Close the right side of a robot's lower arm, where the cables run. The arm works in solvent and overspray, with up to 0.35 bar inside, and the cover comes off for service.

Datum: the lower joint's axis, on the cover's rim plane; x forward, z up. The arm's rim follows four tangent arcs: R79 about (0, 0), R72 about (0, 320), R309 bulging behind and a hollow R195 in front. A 1 mm rubber gasket lies between.

The arm has twelve M5 threads, 9 mm inside that edge, at (25, -65), (69, 13), (27, 95), (15, 189), (46, 276), (48, 361), (-35, 372), (-90, 305), (-121, 228), (-129, 131), (-106, 38) and (-58, -40). Two plain bosses, flush with its rim at (15, -68) and (-26, 377), give jacking screws something to push on.

A cable bundle 20.5 mm thick crosses the room, its centre 6 mm above the rim plane. 400 a year.

The bundle reaches 6 + 10.25 = 16.3 mm above the rim, so a flat plate won't do. I make a dome 25 mm high with a 4 mm crown, which leaves 21 mm inside. At 400 a year a sand casting in A356 gives that shape without a press tool.

The pressure acts on about 73,000 mm², so 0.35 bar lifts the cover with 2.6 kN, or 213 N on each screw. That is little for an M5; the twelve are there to press the gasket evenly round a long edge.

Each screw has a boss inside and a seat 10 mm above the rim, milled into the dome as a notch 12.7 wide. The heads then lie below the crown. Rubber sticks after months under load, so two tapped M5 holes let screws jack the cover off. Each shares its notch with the nearest screw. The rim is faced flat.

The model, in CadQuery:

```python
"""Right arm cover, drawn lying on its rim: x forward, y up the arm (the brief's z), z out of the arm from the rim plane."""

from math import acos, atan2, cos, degrees, dist, radians, sin, tan
import cadquery as cq

ARM_LENGTH = 320
DRAFT = tan(radians(1.2))
STOCK = 2  # on cast faces that are machined
COVER_WALL = 4
CLEAR = {3: 3.4, 4: 4.5, 5: 5.5, 6: 6.6, 8: 9}
NOTCH = 12.7  # width of the notches for cover screws
ARM_LOW_R, ARM_HIGH_R, ARM_BACK_R, ARM_FRONT_R = 79, 72, 309, 195
ARM_SCREW_INSET = 9
ARM_SEAT = 10
ARM_CROWN = [(0.3, 5), (2, 12), (6.5, 18), (13, 21.5), (20, 23.4), (27, 24.4), (34, 24.9), (41, 25)]  # inset, height


def polar(r, angle, centre=(0, 0)):
    return centre[0] + r * cos(radians(angle)), centre[1] + r * sin(radians(angle))


def wrap(circles, inset=0.0):
    """The closed line round circles (u, v, r), anticlockwise; a negative r is a hollow. Gives (start, middle, end) of each arc; straights lie between them."""
    circles = [(u, v, r - inset) for u, v, r in circles]
    normals = [degrees(atan2(b[1] - a[1], b[0] - a[0]) - acos(round((a[2] - b[2]) / dist(a[:2], b[:2]), 12))) for a, b in zip(circles, circles[1:] + circles[:1])]
    arcs = []
    for (u, v, r), come, go in zip(circles, normals[-1:] + normals, normals):
        sweep = (go - come) % 360 if r > 0 else -((come - go) % 360)
        arcs.append([polar(r, come + sweep * f, (u, v)) for f in (0, 0.5, 1)])
    return arcs


def outline(circles, inset=0.0, z=0.0):
    """The closed wire along wrap(circles), at height z."""
    arcs = wrap(circles, inset)
    at = arcs[0][0]
    line = cq.Workplane("XY", origin=(0, 0, z)).moveTo(*at)
    for start, middle, end in arcs:
        if dist(at, start) > 1e-4:
            line = line.lineTo(*start)
        line = line.threePointArc(middle, end)
        at = end
    return line.close()


def touching(a, b, r, side):
    """The centre of the circle of radius r that meets circles a and b at a tangent."""
    to_a, to_b, span = abs(r - a[2]), abs(r - b[2]), dist(a[:2], b[:2])
    return polar(to_a, degrees(atan2(b[1] - a[1], b[0] - a[0]) + side * acos((to_a**2 + span**2 - to_b**2) / (2 * to_a * span))), a[:2])


def lofted(circles, rows, ruled=False):
    """A solid through the outlines at rows of (inset, height)."""
    wires = [outline(circles, inset, z).val() for inset, z in rows]
    return cq.Workplane(obj=cq.Solid.makeLoft(wires, ruled))


def tapered(circles, z0, z1, slope=1.5 * DRAFT):
    """An outline drawn out along z. It has its given size at z = 0 and grows upward."""
    return lofted(circles, [(-z * slope, z) for z in (z0, z1)], ruled=True)


L_END, U_END = (0, 0, ARM_LOW_R), (0, ARM_LENGTH, ARM_HIGH_R)
ARM_BACK, ARM_FRONT = (*touching(L_END, U_END, ARM_BACK_R, -1), ARM_BACK_R), (*touching(L_END, U_END, -ARM_FRONT_R, -1), -ARM_FRONT_R)
ARM = [L_END, ARM_FRONT, U_END, ARM_BACK]


def on_rim(arc, angle):
    """A screw inside the arm's edge, and the way out from it."""
    return (*polar(arc[2] - ARM_SCREW_INSET, angle, arc[:2]), angle)


ARM_SCREWS = [on_rim(arc, a) for arc, angles in ((L_END, (291, 11)), (ARM_FRONT, (20.5, -6.5, -32.5)), (U_END, (40, 124)), (ARM_BACK, (150, 166, 184.5, 203, 220.5))) for a in angles]
ARM_JACKS = [on_rim(L_END, 282.5), on_rim(U_END, 114.5)]


def dome_skin(circles, crown):
    return lofted(circles, [(-0.1, -STOCK), *crown])


def dome_room(circles, crown, screws, boss):
    top = crown[-1][1]
    rows = [(inset + COVER_WALL * (1.1 - z / top), z * (top - COVER_WALL) / top) for inset, z in crown]
    room = lofted(circles, [(COVER_WALL - 0.5, -STOCK - 3), *rows])
    # Inside a cover, each boss runs out into the wall and has draft
    screw_boss = tapered([(0, 0, boss), (14, 0, boss - 0.5)], -10, 40)
    for u, v, a in screws:
        room = room.cut(screw_boss.rotate((0, 0, 0), (0, 0, 1), a).translate((u, v, 0)))
    return room


def notch(u, v, angle, run, seat, top):
    """A slot above a screw's seat that runs from (u, v) along angle."""
    return (
        cq.Workplane("XY", origin=(u, v, seat))
        .transformed(rotate=(0, 0, angle))
        .center(run / 2, 0)
        .slot2D(run + NOTCH, NOTCH)
        .extrude(top - seat + 1)
    )


def holes(screws, d, seat):
    return cq.Workplane("XY").pushPoints([(u, v) for u, v, _ in screws]).circle(d / 2).extrude(seat + 1)


def arm_cover(circles, screws, jacks, thread, seat, top):
    """A casting: its skin, less the room that cores make, then machined."""
    cover = dome_skin(circles, ARM_CROWN).cut(dome_room(circles, ARM_CROWN, screws + jacks, 9.5))

    # rim
    cover = cover.cut(outline(circles, -4, -STOCK - 1).extrude(STOCK + 1))

    # notches
    for u, v, a in screws + jacks:
        cover = cover.cut(notch(u, v, a, 16, seat, top))

    # A jacking hole shares its notch with the nearest screw
    for u, v, _ in jacks:
        x, y, _ = min(screws, key=lambda s: dist(s[:2], (u, v)))
        cover = cover.cut(notch(u, v, degrees(atan2(y - v, x - u)), dist((x, y), (u, v)), seat, top))

    # screws and jacking holes
    return cover.cut(holes(screws, CLEAR[thread], seat)).cut(holes(jacks, thread, seat))


result = arm_cover(ARM, ARM_SCREWS, ARM_JACKS, 5, ARM_SEAT, ARM_CROWN[-1][1])
```
